A box-shaped vacuum vessel needs its rear wall. The two side walls end against it with their outer faces 726.7 apart, and the clear width between them is 714. The floor's underside is level with its lower edge, and the rim for the lid lies on its upper edge, 696 higher. Four steel bars, 20 high and 25 deep, will be welded across its outside, 106, 266, 426 and 586 above the lower edge. Full vacuum inside loads the wall with 1 bar. A welded socket for a thermocouple, with a 21.8 mm spigot, enters at mid-width, 386 above the lower edge. Insulation keeps the wall well below red heat, and every seam must be vacuum tight. The yearly number is 60.

The wall has two jobs: to span between the bars, and to act with them as one beam. Plate of 6.35 mm does both.

Between bars 160 apart it bends as a strip held at both ends: 0.1 x 160² / (2 x 6.35²) = 32 MPa. Together with a 160 strip of the plate, each bar has a section modulus of 4860 mm³. Its 16 N/mm over 714 then gives 210 MPa at the bar's outer edge, even if the ends were free to turn. That asks for S355; mild steel would be close to yield.

The plate is laser cut to 726.7 x 696, so it covers the ends of the side walls and the floor, and its seams are plain corner welds. The only hole is 22 mm, 38 above the middle. It locates the socket's spigot while it is welded.

CAD program (OpenSCAD, mm):

```openscad
// Back plate. The origin is the middle of its inner face; y is up, z points out of the vessel.
// MID_Z, VESSEL_Z, VESSEL_MID_Z and PROBE_Z are heights above the ground; the plate's lower edge is at VESSEL_Z.

$fn = 96;

WALL = 6.35;
MID_Z = 554;
VESSEL_W = 714;
VESSEL_H = 696;
VESSEL_FOOT = [35, 50, 40];
VESSEL_Z = MID_Z + VESSEL_FOOT[2];
VESSEL_X = VESSEL_W / 2 + WALL;
VESSEL_MID_Z = VESSEL_Z + VESSEL_H / 2;
SOCKET = [30, 24, 22, 16, 19];
PROBE_Z = 980;
eps = 0.01;

module plate() {
    difference() {
        translate([-VESSEL_X, -VESSEL_H / 2, 0])
            cube([2 * VESSEL_X, VESSEL_H, WALL]);
        translate([0, PROBE_Z - VESSEL_MID_Z, -eps])
            cylinder(r = SOCKET[2] / 2, h = WALL + 2 * eps);
    }
}

plate();
```
